- Takes the drive from a micro servo's motor to its first gear wheel.
- Datum: the motor's front face. The plain round shaft is 0.8 mm across and ends at 3.0 mm; the motor's bush stands up to 0.8 mm.
- Mating wheel: 47 teeth, module 0.2, 20° pressure angle, profile shift −0.45, tip radius 4.82 mm, 5.6 mm away. Its teeth lie between 1.1 and 2.0 mm.
- From 3.6 mm up, the rim of another wheel comes within 0.8 mm of the shaft's axis.
- In assembly the pinion passes through a 3.62 mm hole.
- Load: 0.95 N·mm at stall, either way; up to 18,000 rpm.
- The maker has no gear-cutting machines.
- Quantity: 200,000 a year.

A centre distance of 5.6 mm with a 47-tooth wheel of module 0.2 leaves 9 teeth. A shift of +0.45 matches the wheel and thickens the roots.

The shaft is smooth, so the pinion must hold by a press fit. Between bore and tooth root there is only 0.33 mm, which in plastic would creep and let go. Brass holds. Even at 20 MPa of pressure and 0.1 friction, the fit carries about 3.5 N·mm, over three times the stall torque.

Drawn pinion rod brings the teeth with it, so no gear cutting is needed. The rod is parted to 2 mm, drilled and reamed to 0.79 mm. On the shaft the pinion runs from 1.0 to 3.0 mm: it clears the bush by 0.2 mm and covers the wheel's whole face. The end toward the motor has a 0.1 mm chamfer outside and a countersink that leads the shaft in.

The part in build123d (millimetres):

```python
"""Motor pinion. Its origin is at the shaft's end, 3 mm from the motor's front face, with Z toward the motor."""

import math
from build123d import *

PRESS = 0.01  # on the diameter, the pinion on the motor's shaft
STAGES = ((0.2, 9, 47, 0.9), (0.3, 9, 31, 1.1), (0.4, 7, 23, 1.8), (0.4, 7, 23, 4))
TIP_RADII = ((1.18, 4.82), (1.8, 4.79), (1.95, 4.83), (1.95, 4.83))  # pinion, wheel
PRESSURE_ANGLE = 20
SHIFTS = (0.45, 0.6, 0.45, 0.45)  # modules, plus on pinions and minus on wheels
TIP_CLEARANCE = 0.25  # modules
BACKLASH = 0.03  # in each mesh
CENTRES = [module * (pinion + wheel) / 2 for module, pinion, wheel, _ in STAGES]
MOTOR_SHAFT_D = 0.8
PINION_LENGTH = 2
PINION_CHAMFER = 0.1


def polar(radius, degrees):
    return (radius * math.cos(math.radians(degrees)), radius * math.sin(math.radians(degrees)))


def level(z):
    return Plane.XY.offset(z)


def gear_outline(z, stage, is_pinion):
    """Shifted involute teeth, the first of them on +X. Below the working flank, one full curve runs into the root."""
    module, pinion, wheel, _ = STAGES[stage]
    pinion_tip, wheel_tip = TIP_RADII[stage]
    teeth, shift, tip, mate_tip = (pinion, SHIFTS[stage], pinion_tip, wheel_tip) if is_pinion else (wheel, -SHIFTS[stage], wheel_tip, pinion_tip)
    root = CENTRES[stage] - mate_tip - TIP_CLEARANCE * module
    alpha = math.radians(PRESSURE_ANGLE)
    base = module * teeth / 2 * math.cos(alpha)
    mate_base = CENTRES[stage] * math.cos(alpha) - base
    at_base = (math.pi / 2 + 2 * shift * math.tan(alpha) - BACKLASH / module / 2) / teeth + math.tan(alpha) - alpha

    def roll(radius):
        return math.acos(min(base / radius, 1))

    def half_tooth(radius):
        return math.degrees(at_base - math.tan(roll(radius)) + roll(radius))

    foot = math.hypot(base, max(CENTRES[stage] * math.sin(alpha) - math.sqrt(mate_tip**2 - mate_base**2), 0))
    flank = [foot + (tip - foot) * part for part in (0, 0.05, 0.15, 0.4, 0.7, 1)]
    half_pitch, heading = 180 / teeth, half_tooth(foot) - math.degrees(roll(foot))
    run = (polar(foot, half_tooth(foot) - half_pitch)[0] - root) / polar(1, heading - half_pitch)[0]
    with BuildLine() as tooth:
        for side in (-1, 1):
            start = Vector(polar(foot, side * half_tooth(foot)))
            Bezier(polar(root, side * half_pitch), start - Vector(polar(run, side * heading)), start)
            Spline(*(polar(r, side * half_tooth(r)) for r in flank))
        ThreePointArc(*(polar(tip, side * half_tooth(tip)) for side in (-1, 0, 1)))
    with BuildSketch(level(z)) as outline:
        with BuildLine():
            with PolarLocations(0, teeth):
                add(tooth.line)
        make_face()
    return outline.sketch


with BuildPart() as pinion:
    Cylinder(TIP_RADII[0][0], PINION_LENGTH, align=(Align.CENTER, Align.CENTER, Align.MIN))
    chamfer(pinion.faces().sort_by(Axis.Z)[-1].edges(), PINION_CHAMFER)
    with Locations((0, 0, PINION_LENGTH)):
        CounterSinkHole((MOTOR_SHAFT_D - PRESS) / 2, MOTOR_SHAFT_D / 2 + PINION_CHAMFER, counter_sink_angle=90)
    extrude(gear_outline(0, 0, True), amount=PINION_LENGTH, dir=(0, 0, 1), mode=Mode.INTERSECT)

result = pinion.part
```
